Forty times a year a wafer polisher's splash basin needs the ring that holds it to the steel deck and sheds alkaline slurry, pH 10 to 11, outward into a gutter. From the platen's axis, the deck's opening for the drive has a radius of 212 mm, and the gutter starts at 365 mm, with its floor 1.9 mm above the deck. An upright weir of 1.9 mm sheet, 504 mm across outside, stands on the ring and keeps liquid from the opening; the ring also carries the bowl, band, guard track and panes, about 7 + 3 + 6 + 7 = 23 kg.

This ring must be a fixing and a sloping floor at once, so I turn it from a laser-cut ring of 316 stainless, which the slurry doesn't attack. On a lathe the slope comes out true all round, without a die.

It is 12 mm thick from the 424 mm bore to 258 mm radius. That flat carries the weir and leaves 6 mm outside it for the weld. From there the top falls to 3 mm at the gutter, 9 mm in 107 mm or about 5°, so slurry runs off. The 3 mm edge is still 1.1 mm above the gutter's floor, and is thin enough to weld to its sheet.

Six 9 mm holes for M8 screws lie at 232 mm radius, inside the weir. There the screws stay dry and need no seals, and their 13 mm heads clear the weir by 11.6 mm.

CAD program (CadQuery, mm):

```python
"""Basin floor."""

import cadquery as cq

DECK_HOLE = 424
GUTTER_R = 365
WEIR_D = 504
BASIN_FLOOR_T, BASIN_SCREW_R = 12, 232
CLEAR = {4: 4.5, 5: 5.5, 6: 6.6, 8: 9, 10: 11, 12: 13.5, 16: 17.5}

floor = (
    cq.Workplane("XZ")
    .polyline([
        (DECK_HOLE / 2, 0),
        (GUTTER_R, 0),
        (GUTTER_R, 3),
        (WEIR_D / 2 + 6, BASIN_FLOOR_T),
        (DECK_HOLE / 2, BASIN_FLOOR_T),
    ])
    .close()
    .revolve(360, (0, 0, 0), (0, 1, 0))
)

holes = (
    cq.Workplane("XY")
    .polarArray(BASIN_SCREW_R, 0, 360, 6)
    .circle(CLEAR[8] / 2)
    .extrude(BASIN_FLOOR_T)
)

result = floor.cut(holes)
```
